- Lets the user read a pipette's volume counter to 0.05 µL, and keeps wiping liquid off the wheels.
- Datum: the handle's lower end, on the counter's axis; the window faces -x.
- Handle opening: 6 mm wide, z = 34.5 to 59, in a wall whose outside is at about x = -11.4.
- Behind the opening runs a groove, 9.3 mm wide at z = 34.5 and 8.8 mm at z = 59. Its floor lies at x = -8.9, rising to -8.7.
- The part can only be put in from inside the handle. A cartridge of 8.25 mm radius then slides in behind it, and lies close to it below z = 37 and above z = 57.8. Below z = 37 it meets the window with a flat-faced rib 2 mm wide, whose corners stand 8.31 mm from the axis at z = 37 and 8.34 mm at z = 34.5.
- The lowest wheel, 14.8 mm across, has 50 ticks a turn, 0.02 µL each, at z = 37.1 to 38.3. They need a mark to be read against.
- 5,000 a year, wiped with 70% ethanol and autoclaved at 121 °C.

Reading needs a clear material, and autoclaving rules out acrylic, which softens near 100 °C. Polycarbonate stays stiff at 121 °C; its life over repeated cycles with ethanol is to be tested. It is moulded, with a polished tool for the pane.

The pane fills the opening with 0.05 mm of play on each side. Flanges overlap the handle's wall by 1.3 to 1.5 mm a side, so the window cannot fall outward. Its back is hollowed to a radius of 8.4 mm, 0.15 mm clear of the cartridge's round upper end, and the cartridge keeps it from falling inward. The rib below z = 37 sets this radius: at 8.3 mm its corners would overlap the window's back by up to 0.04 mm, and polycarbonate under lasting pressure can crack when wiped with ethanol. At 8.4 mm the back clears the corners by 0.06 mm. No glue or screw is needed. The flanges taper with the groove, so they fit along their whole length.

A groove 0.3 mm wide in the front face, z = 36 to 38, overlaps the ticks as the index mark. It stands about 3.3 mm in front of them. Looking 10 degrees off square shifts the reading by 3.3 × tan 10° = 0.6 mm, or 0.012 µL, which is still inside 0.05 µL.

The part in CadQuery (millimetres):

```python
"""Counter window. Goes in from inside; its flanges then lie between the handle's wall and the cartridge."""

import cadquery as cq

DRAFT = 0.6
BAY_R = 9.25
BAY_H = 59.7
CARTRIDGE_R = 8.25
PANE_W, PANE_H, PANE_X, PANE_AT, PANE_GROOVE = 6, 24.5, -10.8, 34.5, 10
HANDLE_Z = 159
COUNTER_Z = 196


def pane(outside, inset=0):
    """The opening through which the counter is read."""
    return (
        cq.Workplane("YZ", origin=(outside, 0, PANE_AT + PANE_H / 2))
        .rect(PANE_W - 2 * inset, PANE_H - 2 * inset)
        .extrude(-7 - outside)
        .edges("|X")
        .fillet(0.5)
    )


def pane_groove(inset=0):
    """Section of the groove along the bay that takes the window's flanges."""
    x0, x1 = -BAY_R - 0.05, -5
    return (
        cq.Sketch()
        .push([((x0 + x1) / 2, 0)])
        .rect(x1 - x0, PANE_GROOVE - 2 * inset)
        .reset()
        .vertices("<X")
        .fillet(1.2)
        .reset()
    )


fit = 0.05
below = cq.Workplane("XY").box(50, 50, PANE_AT + fit, centered=(True, True, False))
# 0.15 mm of room, as the corners of the cartridge's rib stand out past its radius
cartridge = cq.Workplane("XY").circle(CARTRIDGE_R + 0.15).extrude(BAY_H)
# index mark over the ticks
mark = cq.Workplane("XY", origin=(PANE_X, 0, COUNTER_Z - HANDLE_Z)).box(0.3, 0.3, 2)

result = (
    cq.Workplane("XY")
    .placeSketch(pane_groove(0.1))
    .extrude(PANE_AT + PANE_H - fit, taper=DRAFT)
    .cut(below)
    .union(pane(PANE_X, fit))
    .cut(cartridge)
    .cut(mark)
)
```
